We need the link between shoulder and elbow of a 1 kg robot arm.

Datum: the shoulder's level axis, where it crosses the arm's middle plane. The shoulder's output face lies 41 mm to one side of that plane. The elbow's lies 30 mm to the other side, on a parallel axis 210 mm higher.

- Shoulder output: 46 mm pilot, 16 M3 threads on a 56 mm circle, 3 mm dowel on that circle. Its fixed 86 mm flange starts 1 mm behind the output face, is 22 mm thick and stands on a 94 mm housing.
- Elbow output: 38 mm pilot, 10 M3 threads on 47 mm, 3 mm dowel. Its flange also starts 1 mm behind the output face and is 76 mm across and 17 mm thick, on an 84 mm housing.

The link should hide both flanges without touching the housings. A 4 mm cable runs from one centre to the other and must be laid by hand. The shoulder can apply 54 N m about its own axis, the elbow 36 N m about its own, and the joint below the shoulder 54 N m sideways. We build 150 a year.

The two faces look away from each other on opposite sides of the plane, so the link becomes a Z: up one side, across, and on along the other. That shape with thin walls is a casting. At 150 a year I sand-cast it in A356, with 4.5 mm walls; boring for the flanges leaves 3.5 mm round the cups.

Each end is a cup with a 4.5 mm floor screwed to the output. The cups are 94 and 84 mm across like the housings, and 22 and 17 mm deep, so they cover the flanges and leave a 1 mm seam. At 54 N m each shoulder screw holds 54/(16 × 0.028) = 121 N. The elbow's screws carry more: 36/(10 × 0.0235) = 153 N each.

Both outer sides are open, for the screwdriver and for laying the cable. A plastic lid on four M2 screws then closes each. The lids hardly stiffen it, so the casting works as a channel, which sideways torque bends about its weak axis. A ledge 15 mm wide and 6 mm thick therefore runs under each rim and blends into the cup with a 12 mm radius. I estimate 50 MPa in the rims and 0.9 mm of give at the elbow, still to be tested.

The model, in CadQuery:

```python
"""Upper arm shell."""

import math
import cadquery as cq

UPPER_ARM = 210
ELBOW_OFFSET = -6  # the forearm's roll axis lies this far beside the arm's middle plane
SLIP = 0.02
M2_PITCH = 0.4
M3_CLEAR = 3.4
OUTPUT_PIN_D = 3


class Module:
    """One size of joint module."""

    def __init__(self, stator_d, pilot_d, out_pcd, out_count, seat):
        self.body_d = stator_d + 12
        self.flange_d = self.body_d + 14
        self.pilot_d = pilot_d
        self.out_pcd = out_pcd
        self.out_count = out_count
        self.seat = seat  # where the flange lies on the shell


LARGE = Module(stator_d=60, pilot_d=46, out_pcd=56, out_count=16, seat=23)
MEDIUM = Module(stator_d=50, pilot_d=38, out_pcd=47, out_count=10, seat=18)
LINK_WALL = 4.5
STOCK = 1.5
JOINT_GAP = 0.5
PITCH_FACE = 18
FLOOR_T = 4.5
LUG_H = 6
J2_FACE, J3_FACE = -PITCH_FACE - LARGE.seat, ELBOW_OFFSET + PITCH_FACE + MEDIUM.seat
ZERO_MARK, ZERO_MARK_IN = (2.5, 1.25), 3  # diameter and depth of the dots on both sides of a pitch joint's seam, and their distance from it
ROUND = 0.552  # fullness of a circle
UPPER_ROWS = ((0, 48, -61, -42, -21, 0.75, 0.6), (12, 48, -61, -42, -21, 0.75, 0.6), (54, 48, -61, -43, -20, 0.75, ROUND),
              (80, 47, -61, -43, -12, 0.75, ROUND), (94, 45, -61, -38, 2, 0.72, ROUND), (104, 44, -59, -22, 24, 0.68, 0.6),
              (113, 44, -53, 8, 42, 0.66, 0.7), (123, 43, -36, 24, 48, 0.62, 0.72), (135, 42, -4, 30, 49, ROUND, 0.74),
              (150, 42, 12, 31, 49, ROUND, 0.75), (166, 42, 15, 31, 49, ROUND, 0.75), (198, 43, 15, 31, 49, 0.6, 0.75),
              (UPPER_ARM, 43, 15, 31, 49, 0.6, 0.75))


class Cup:
    """The end of a link that covers a pitch module's bearing and is screwed to its output. side: where its lid is, along y."""

    def __init__(self, module, z, floor, side, r, lid_span, lid_screws):
        self.module, self.z, self.floor, self.side, self.r = module, z, floor, side, r
        self.lid_span = lid_span
        self.lid_screws = lid_screws  # x, z; the last two go into lugs, the others into the floor
        self.rim = floor + side * FLOOR_T
        self.depth = module.seat - 2 * JOINT_GAP
        self.mouth = floor - side * self.depth


J2_CUP = Cup(LARGE, 0, J2_FACE, -1, 47, (-56, 130), ((-25, -33), (25, -33), (-41, 69), (41, 69)))
J3_CUP = Cup(MEDIUM, UPPER_ARM, J3_FACE, 1, 42, (98, 261), ((-22, 238), (22, 238), (-35, 146), (35, 146)))
LEDGE_W, LEDGE_FILLET = 15, 12  # stiffen the rims of the upper arm's two open sides


def flank(y, side, z=0):
    """A face that looks along y; its y runs along z."""
    return cq.Plane(origin=(0, y, z), xDir=(-side, 0, 0), normal=(0, side, 0))


def boss(d, z0, z1, on):
    """A cylinder between two heights over a plane."""
    return cq.Workplane(on).workplane(offset=z0).circle(d / 2).extrude(z1 - z0)


def row_at(rows, z):
    """A link's section at z, on curves that pass through its rows and never overshoot them."""
    z = min(max(z, rows[0][0]), rows[-1][0])
    k = min(sum(row[0] <= z for row in rows), len(rows) - 1) - 1
    h = rows[k + 1][0] - rows[k][0]
    t = (z - rows[k][0]) / h

    def rate(j, i):
        return (rows[j + 1][i] - rows[j][i]) / (rows[j + 1][0] - rows[j][0]) if 0 <= j < len(rows) - 1 else 0

    def slope(j, i):
        p, q = rate(j - 1, i), rate(j, i)
        return 2 * p * q / (p + q) if p * q > 0 else 0

    return [(1 - t) ** 2 * ((1 + 2 * t) * rows[k][i] + t * h * slope(k, i)) + t * t * ((3 - 2 * t) * rows[k + 1][i] + (t - 1) * h * slope(k + 1, i))
            for i in range(1, 7)]


def half_section(rows, z, wall, side):
    """The two curves of one side of a link's section, a wall's thickness under its skin."""
    _, _, mid, _, k0, k1 = row_at(rows, z)
    near = [(row_at(rows, z + wall * math.sin(a)), wall * math.cos(a)) for a in map(math.radians, range(-80, 81, 5))]
    x = side * min(row[0] - inset for row, inset in near)
    y0, y1 = max(row[1] + inset for row, inset in near), min(row[3] - inset for row, inset in near)
    back = [(0, y0), (k0 * x, y0), (x, mid + k0 * (y0 - mid)), (x, mid)]
    front = [(x, mid), (x, mid + k1 * (y1 - mid)), (k1 * x, y1), (0, y1)]
    return [cq.Edge.makeBezier([cq.Vector(px, py, z) for px, py in points]) for points in (back, front)]


def limb(rows, wall=0, ends=(0,)):
    """A link's skin, or the room a wall under it: a loft through its rows, rounded about a pitch axis at the given ends."""
    z0, z1, steps = rows[0][0], rows[-1][0], 4 * len(rows)
    heights = [z0 + (z1 - z0) * k / steps for k in range(steps + 1)]
    sections = [cq.Wire.assembleEdges(half_section(rows, z, wall, 1) + half_section(rows, z, wall, -1)) for z in heights]
    link = cq.Workplane(obj=cq.Solid.makeLoft(sections))
    for end in ends:
        z = rows[end][0]
        back, front = half_section(rows, z, wall, -1 if end else 1)
        middle = cq.Edge.makeLine(front.endPoint(), back.startPoint())
        face = cq.Face.makeFromWires(cq.Wire.assembleEdges([back, front, middle]))
        link = link.union(cq.Solid.revolve(face, 180, cq.Vector(0, 0, z), cq.Vector(0, 1, z)))
    return link


def zero_mark(r, y, z=0):
    """The dots on shell and link stand side by side when their joint is at zero."""
    d, depth = ZERO_MARK
    return (
        cq.Workplane("XY", origin=(-r, y, z))
        .polyline([(0, 0), (0, d / 2), (depth - 0.3 * d, d / 2), (depth, 0)])
        .close()
        .revolve(360, (0, 0), (1, 0))
    )


def cup_window(cup):
    """What a link's side lid takes of its skin."""
    z0, z1 = cup.lid_span
    return cq.Workplane("XY").box(2 * (cup.r + 8), 28, z1 - z0).translate((0, cup.rim + cup.side * 14, (z0 + z1) / 2))


def cup_axis(cup):
    """Looks toward the cup's lid, from its floor."""
    return flank(cup.floor, cup.side, cup.z).rotated((0, 0, 20))


def link_skin(rows, ends, cups):
    skin = limb(rows, 0, ends)
    for cup in cups:
        skin = skin.union(boss(2 * cup.r, -cup.depth - STOCK, 0.5, cup_axis(cup)))
    return skin


def machine_cup(arm, cup):
    m, axis = cup.module, cup_axis(cup)
    arm = (
        arm.cut(cup_window(cup))
        .cut(boss(2 * cup.r + 1, -cup.depth - 2 * STOCK, -cup.depth, axis))
        .cut(boss(m.flange_d + 1, -cup.depth, 0, axis))
    )
    # an H7 bore with its lead-in
    arm = arm.copyWorkplane(cq.Workplane(flank(cup.floor, -cup.side, cup.z))).cskHole(m.pilot_d, m.pilot_d + 1, 90, FLOOR_T)
    # the output's screws, and the dowel that clocks a link on the output, and so ties it to the encoder's zero
    arm = (
        arm.copyWorkplane(cq.Workplane(flank(cup.rim, cup.side, cup.z)))
        .polarArray(m.out_pcd / 2, 180 / m.out_count, 360, m.out_count)
        .hole(M3_CLEAR, FLOOR_T)
        .pushPoints([(-cup.side * m.out_pcd / 2, 0)])
        .hole(OUTPUT_PIN_D + SLIP, FLOOR_T)
    )
    # the lid's screws
    arm = (
        arm.copyWorkplane(cq.Workplane(flank(cup.rim, cup.side)))
        .pushPoints(cup.lid_screws[:-2])
        .hole(2, FLOOR_T)
        .pushPoints(cup.lid_screws[-2:])
        .cboreHole(2 - M2_PITCH, 2, LUG_H - 1.2, LUG_H - 1.2 + 3 * M2_PITCH)
    )
    return arm.cut(zero_mark(cup.r, cup.mouth + cup.side * ZERO_MARK_IN, cup.z))


def ledges(cup):
    """A ledge under each rim of an open side. It blends into the cup and runs out in the wall where the link crosses over."""
    length, way = cup.lid_span[1] - cup.lid_span[0], 2 * (cup.r - LEDGE_W)
    x, z = (3 * cup.r + way) / 4, sum(cup.lid_span) / 2
    centre = cq.Vector(0, cup.rim, cup.z)
    return (
        cq.Workplane(flank(cup.rim, cup.side))
        .workplane(offset=-LUG_H)
        .pushPoints([(-x, z), (x, z)])
        .rect((3 * cup.r - way) / 2, length)
        .extrude(2 * LUG_H)
        .moveTo(0, cup.z)
        .circle(cup.r)
        .extrude(2 * LUG_H)
        .edges("|Y")
        .filter(lambda e: 0 < e.Center().z < UPPER_ARM)
        .sort(lambda e: (e.Center() - centre).Length)[:2]
        .fillet(LEDGE_FILLET)
    )


def upper_arm_room(rows, ends, cups, wall=LINK_WALL):
    """The inside, without the cups, their floors and the ledges."""
    room = limb(rows, wall, ends)
    for cup in cups:
        room = room.cut(boss(2 * cup.r, -cup.depth - 10, 30, cup_axis(cup)))
    for cup in cups:
        room = room.cut(ledges(cup))
    return room


UPPER_LINK = (UPPER_ROWS, (0, -1), (J2_CUP, J3_CUP))


def make_upper_arm():
    arm = link_skin(*UPPER_LINK).cut(upper_arm_room(*UPPER_LINK))
    arm = machine_cup(arm, J2_CUP)
    return machine_cup(arm, J3_CUP)


result = make_upper_arm()
```
